The mains electrics of a mobile printer are wired on a bench and go into the cabinet as one unit. This part carries them; they weigh about 3.4 kg.

Positions are from its centre, in mm.
- Cabinet: four M6 threaded bosses on the back wall, 296 by 516 apart and 15 high, welded on by hand.
- Top-hat rail: two M4 screws 296 apart, at 190 up.
- Mains filter: M4 screws 78 apart upright, centred 90 to one side and 80 up.
- Earth bar: M4 screws 84 apart upright, centred 60 to the other side and 80 up.
- Two power supplies with M4 threads in their backs, 150 by 50 apart, centred 40 and 175 below.

Between the cable harness and the side wall there is room for 390 in width. Units on the front must be replaceable without taking the part out, except the supplies. Metal cases should be bonded through it to earth. 100 a year.

A flat plate suits this: laser-cut from 2 mm galvanised sheet, with no bends. I leave it unpainted, because the bare zinc resists rust and bonds the units' metal cases to earth.

At 320 by 540 mm it reaches 12 mm past the boss centres all round and leaves the harness its space. The corners are rounded by 5 mm. The four boss holes are 7.6 mm for M6 screws, since hand-welded bosses wander a little.

Rail, filter and earth bar fix from the front. A 2 mm plate is too thin for a good M4 thread, so their six holes are 5.4 mm and take clinch nuts. The nuts stand 2 mm behind the plate, where the bosses leave 15.

The supplies have their threads in their backs. They get eight plain 4.5 mm holes and are screwed on from behind, at the bench. With only 33 N of electrics to carry, 2 mm is stiff enough without flanges.

The part in build123d (millimetres):

```python
"""Power plate."""

from build123d import *

BOTH = (-1, 1)
CUT = Mode.SUBTRACT
CLEAR = {3: 3.4, 4: 4.5, 5: 5.5, 6: 6.6, 8: 9, 10: 11}  # ISO 273, medium
CLINCH = {3: (4.2, 6.3, 1.5), 4: (5.4, 7.9, 2), 6: (8.7, 11, 4)}  # shank, body, height


def grid(dx, dy, x=0, y=0):
    """The corners of a rectangle about (x, y)."""
    return [(x + i * dx / 2, y + j * dy / 2) for i in BOTH for j in BOTH]


def row(pitch, count, middle=0):
    return [middle + pitch * (k - (count - 1) / 2) for k in range(count)]


PANEL = 2
MOUNT = (320, 540)
MOUNT_SCREWS = grid(MOUNT[0] - 24, MOUNT[1] - 24)
DIN_V = 190
DIN_SCREWS = row(296, 2)
SUPPLY_HOLES = (150, 50)
SUPPLY_VS = (-40, -175)
SUPPLY_SCREWS = [p for v in SUPPLY_VS for p in grid(*SUPPLY_HOLES, 0, v)]
FILTER_AT, FILTER, EARTH_AT, EARTH_BAR = (90, 80), (50, 64, 36), (-60, 80), (12, 70, 12)
EAR = 7  # from a unit's end to the screw in its ear


def ear_holes(size, x=0, y=0):
    return [(x, y + s * (size[1] / 2 + EAR)) for s in BOTH]


POWER_SCREWS = [*[(u, DIN_V) for u in DIN_SCREWS], *ear_holes(FILTER, *FILTER_AT), *ear_holes(EARTH_BAR, *EARTH_AT)]


def circles(points, d, mode=Mode.ADD):
    with Locations(*points):
        Circle(d / 2, mode=mode)


def mounting_plate(*holes):
    with BuildPart() as plate:
        with BuildSketch():
            RectangleRounded(*MOUNT, 5)
            circles(MOUNT_SCREWS, CLEAR[6] + 1, CUT)
            for points, d in holes:
                circles(points, d, CUT)
        extrude(amount=-PANEL)
    return plate.part


result = mounting_plate((POWER_SCREWS, CLINCH[4][0]), (SUPPLY_SCREWS, CLEAR[4]))
```
